Two screws in a toy robot's head need hiding under a cap that a child can lift with a fingernail and press back many times. Heights are from the head's lower rim, and y from the motor's axis, front negative. The cap meets the head at a seam at z = 7. Above it the head is 45.4 mm wide with a flat roof at z = 15.2. There are six-sided holes for 2.6 mm pegs in the roof at (±18.2, 12), 3 mm deep. Each side has a groove from the front back to y = −2.7, up to z = 8.8 and 22.1 mm from the middle at its floor. A raised panel, 30 mm wide, runs from y = −7 to 21.5 and must show through. A separate face closes the front at y = −12.6, and the head's back is at y = 26.5, with a nail notch under the seam. 50,000 a year.

The cap has to hold in play and still come off from the back, so it is fixed in two ways. Two 2.6 mm pegs press into the roof's holes. Near the front, a bead 9 mm long on each side snaps into the groove. The beads stand in by 0.55 mm, and their upper faces slope at 45°, so a steady lift rides them out without breaking them.

The shell is 1.2 mm ABS, 48 mm wide and 50.4 mm over the raised ear on each side, with a 3.6 mm radius round its top edge. A window of 30.2 x 28.7 mm leaves 0.1 mm round the raised panel. The front is open, because the face closes it.

That open front also suits the mould. The beads are undercuts, and a single slide drawn out forward frees both. The rest parts at the rim, with the core shutting off in the window.

The part in OpenSCAD (millimetres):

```openscad
// Head cap.

$fn = 96;

DRAFT = 0.7;
PEG_D = 2.6;
BARB = 0.45;  // by which a hook overlaps its ledge
HEAD_X = 24;
HEAD_Y = [-12.6, 26.5];
HEAD_H = 16.4;
HEAD_CORNER = [20, 17.5];
CAP_Z = 7;
CAP_T = 1.2;
CAP_R = 3.6;
PANEL_X = 15;
PANEL_Y = [-7, 21.5];
PANEL_R = 6.5;
EAR_Y = [-7.5, 7];
EAR_Z = [3.2, 10.8];
EAR_X = 25.2;
CAP_PEGS = [[18.2, 12], [-18.2, 12]];
CAP_BEAD_Y = [-12, -3];
CAP_BEAD_Z = 8.3;

eps = 0.01;
under = HEAD_H - CAP_T;

// A shape and its mirror image across x = 0.
module both() {
    children();
    mirror([1, 0, 0]) children();
}

// A rectangular pad with rounded corners; it narrows by the draft on the way up.
module pad(xs, ys, span, r, draft) {
    h = span[1] - span[0];
    hull()
        for (x = [xs[0] + r, xs[1] - r], y = [ys[0] + r, ys[1] - r])
            translate([x, y, span[0]])
                cylinder(h = h, r1 = r, r2 = r - h * tan(draft));
}

// A peg for a press fit, hanging down from z = top: no draft, and a lead-in at the free end.
module peg(d, top, length) {
    lead = 0.3;
    translate([0, 0, top - length]) {
        cylinder(h = lead, d1 = d - 2 * lead * tan(30), d2 = d);
        translate([0, 0, lead]) cylinder(h = length - lead + eps, d = d);
    }
}

// The head's form, inset from its outside; the upper edges are rounded by r at the sides and back.
// It reaches below span[0] by the given amount.
module skull(inset, span, r, front = 0, below = 0) {
    side = HEAD_X - inset;
    rear = HEAD_Y[1] - inset;
    corner = [HEAD_CORNER[0] - inset * 0.66, HEAD_CORNER[1] - inset * 0.2];
    round_r = 5 - inset;
    h = span[1] - span[0];
    slope = tan(DRAFT);

    // centres of the rounded corners in plan
    turn = atan2(side - corner[0], rear - corner[1]);
    centres = [
        [side - round_r, HEAD_Y[0] - 8],
        [side - round_r, corner[1] - round_r * tan(turn / 2)],
        [corner[0] - round_r * tan((90 - turn) / 2), rear - round_r]
    ];

    // drafted wall, running into the rounded upper edge
    arc_x = round_r - (h - r) * slope - r / cos(DRAFT);
    steps = 24;
    profile = concat(
        [[0, -below], [round_r + below * slope, -below]],
        [for (i = [0 : steps])
            let (a = DRAFT + (90 - DRAFT) * i / steps)
            [arc_x + r * cos(a), h - r + r * sin(a)]],
        [[0, h]]
    );

    y = HEAD_Y[0] + front;
    translate([0, 0, span[0]])
        intersection() {
            hull()
                both()
                    for (c = centres)
                        translate(c) rotate_extrude() polygon(profile);
            rotate([90, 0, 90])
                linear_extrude(height = 4 * HEAD_X, center = true)
                    polygon([
                        [y - slope, -1], [HEAD_Y[1] + 5, -1],
                        [HEAD_Y[1] + 5, h + 1], [y + (h + 1) * slope, h + 1]
                    ]);
        }
}

module cap_room() {
    skull(CAP_T, [CAP_Z, under], CAP_R - CAP_T, front = -2, below = eps);
}

module window() {
    x = PANEL_X + 0.1;
    r = PANEL_R + 0.1;
    translate([0, 0, under - eps])
        linear_extrude(height = CAP_T + 2 * eps)
            hull() {
                translate([-x, PANEL_Y[0] - 0.1]) square([2 * x, 1]);
                for (side = [1, -1])
                    translate([side * (x - r), PANEL_Y[1] + 0.1 - r]) circle(r);
            }
}

// beads that snap into the head's grooves, and ride out again on a slope of 45 degrees
module beads() {
    wall = HEAD_X - CAP_T;
    bead = BARB + 0.1;
    both()
        translate([0, CAP_BEAD_Y[1], 0])
            rotate([90, 0, 0])
                linear_extrude(height = CAP_BEAD_Y[1] - CAP_BEAD_Y[0])
                    polygon([
                        [wall + 0.3, CAP_Z],
                        [wall + 0.3, CAP_BEAD_Z + bead + 0.3],
                        [wall - bead, CAP_BEAD_Z],
                        [wall - bead, CAP_BEAD_Z - 0.3],
                        [wall, CAP_Z]
                    ]);
}

union() {
    difference() {
        union() {
            skull(0, [CAP_Z, HEAD_H], CAP_R);
            both()
                pad([HEAD_X - 1, EAR_X], EAR_Y, [CAP_Z, EAR_Z[1]], r = 0.9, draft = 5);
        }
        cap_room();
        window();
    }
    beads();
    for (p = CAP_PEGS)
        translate(p) peg(PEG_D, under, 2.6);
}
```
